A push rod's spherical bearing has to be held between the two arms of a crank. The pin does this.

Datum: the middle of the bearing. Its inner ring has a 15 mm bore and is 12 mm wide, so it ends 6 mm out on each side. The crank arms follow, each 10 mm thick and also bored 15 mm, with outer faces at 16 mm. On one side an inductive switch looks along the pin's axis from 21.5 mm out and needs a steel target within 2 mm of it. On the other side 6 mm is free.

The rod loads the pin with up to 2.4 kN. The inner ring must not turn or shift on the pin, since all swivelling belongs in the bearing. It must come apart for a new bearing. 300 a year.

Each arm takes half the load. From the arm's middle to the bearing's middle is 11 mm, so bending is at most 1.2 kN × 11 mm = 13 N m, about 40 MPa with the bore allowed for. Strength is easy; wear in the bores matters more. Ground, hardened shafting gives the surface, but it is sold as 15 h6, 14.989 to 15.000 mm. The bar is therefore centreless ground to the pin's diameter first, which takes at most 0.015 mm off the radius, and then only needs cutting, facing and threading.

The pin is 14.97 mm in diameter, to slide in by hand. Its length is 31.6 mm, 0.4 mm less than the 32 mm stack of arms and ring. Caps screwed to its ends therefore bear on the arms and clamp the inner ring between them. A 4 mm steel cap also gives the switch its target, 1.5 mm away.

The M6 threads are 16 mm deep from each end, so they meet and the pin is threaded right through. There is no head, and it can be pushed out either way.

The part in CadQuery (millimetres):

```python
"""Crank pin. It lies along z with one end at z = 0; the middle of the bearing is at z = 15.8."""

import cadquery as cq

LEAD_IN = 0.5
SLIP = 0.03
CRANK_T = 10
CRANK_PIN = 15
BALL_W = 12

result = (
    cq.Workplane("XY")
    .circle((CRANK_PIN - SLIP) / 2)
    .extrude(2 * CRANK_T + BALL_W - 0.4)
    .faces("<Z or >Z")
    .edges()
    .chamfer(LEAD_IN)
    .faces(">Z")
    .workplane(origin=(0, 0, 0))
    .hole(6)  # the M6 holes from the two ends meet
)
```
